A toy's remote needs a door over its two AAA cells that opens only with a tool and never loses its screw. The datum is the middle of the remote: x lengthwise, z across, d the depth from the split plane toward the back.

The back shell has a recess of 72.4 x 27.4 mm, centred, with its floor at d 11.9; the outside is at d 13.3. The cells reach d 11.85. Beyond the end at x 36 the wall is hollow underneath, at z ±7: each pocket is 5.6 mm wide, runs to x 39, and has its roof at d 11.5. From x 30 on, the recess's floor is cut through to each pocket, at the same width.

At x -31, z 0 there is a round socket of 7.3 mm with its floor at d 9.9. Below it an M2 nut fills d 6.3 to 7.9. The screw is M2 x 6 with a head 4 mm wide and 1.6 mm high; a 4.5 mm nylon washer on its thread, 0.5 mm thick, keeps it in the door. A pocket of 5.1 mm in the socket's floor, down to d 9.1, makes room for the washer.

We make 100,000 remotes a year.

One screw is enough if the other end hooks in, and a child has one less to lose. Two hooks, 5 mm wide and 1.3 mm thick, reach 2.2 mm past the door's edge under the wall, with 0.1 mm of play. The door goes in tilted and then swings shut.

The plate is 72 x 27 mm and 1.4 mm thick, so it lies flush and just clears the cells.

At the screw I sink a cup, 7 mm outside and 4.8 mm inside, into the shell's socket. Its floor is 1.4 mm thick and puts the head's seat at d 11.3. The head then ends 0.4 mm below the surface, and the screw's tip, at d 5.3, passes right through the nut. The 2.4 mm hole lets the screw turn freely, while the washer can't follow it out.

Plate, hooks and cup come from one injection mould in ABS.

The part in CadQuery (millimetres):

```python
"""Battery door. Two hooks at one end, a captive screw at the other."""

import cadquery as cq

WALL = 1.8
DRAFT, RIB_DRAFT = 1.0, 0.7
SMALL = dict(d=2.2, length=6.5, head=4.2, head_h=1.8, pilot=1.7, boss=4.4, well=4.8, tube=7.0)  # TAPPING 2.2x6.5

REMOTE_DEPTH = 13.3
DOOR_X, DOOR_THICK, DOOR_SCREW, DOOR_CUP = 36, 1.4, (-31, 0), 2
DOOR_HOOKS, HOOK = (-7, 7), (5, 2.2, 1.3)  # each hook's width, reach and thickness
M2 = dict(d=2, length=6, head=4, head_h=1.6, flats=4, nut=1.6)  # ISO7045 M2x6 in an ISO4032 nut
DOOR_SEAT = REMOTE_DEPTH - DOOR_THICK
CUP_FLOOR = DOOR_SEAT - DOOR_CUP
HOOK_FACE = REMOTE_DEPTH - WALL


def at_screw(y):
    """A workplane on the screw's axis at depth y, facing out of the door (+Y)."""
    return cq.Workplane("ZX", origin=(DOOR_SCREW[0], y, DOOR_SCREW[1]))


width, reach, thick = HOOK
top, low = HOOK_FACE - 0.1, HOOK_FACE - 0.1 - thick
hook = [
    (DOOR_X - 2.5, DOOR_SEAT + 0.2),
    (DOOR_X - 2.4, low),
    (DOOR_X + reach - 0.1, low),
    (DOOR_X + reach, top - 0.4),
    (DOOR_X + reach - 0.8, top),
    (DOOR_X, top),
    (DOOR_X, DOOR_SEAT),
    (DOOR_X - 0.2, DOOR_SEAT + 0.2),
]

# door plate
door = cq.Sketch().rect(27, 2 * DOOR_X).vertices().fillet(2).reset()
part = (
    cq.Workplane("ZX", origin=(0, DOOR_SEAT, 0))
    .placeSketch(door)
    .extrude(DOOR_THICK, taper=DRAFT)
)

# hooks
for z in DOOR_HOOKS:
    part = part.union(
        cq.Workplane("XY", origin=(0, 0, z - width / 2)).polyline(hook).close().extrude(width)
    )

# screw cup: tube, well for the head, clearance hole
tube = at_screw(CUP_FLOOR).circle(SMALL["tube"] / 2).extrude(DOOR_CUP + 0.5, taper=-RIB_DRAFT)
well = at_screw(CUP_FLOOR + DOOR_THICK).circle(SMALL["well"] / 2).extrude(
    REMOTE_DEPTH + 1 - CUP_FLOOR - DOOR_THICK, taper=-RIB_DRAFT
)
bore = at_screw(8).circle((M2["d"] + 0.4) / 2).extrude(6)

result = part.union(tube).cut(well).cut(bore)
```
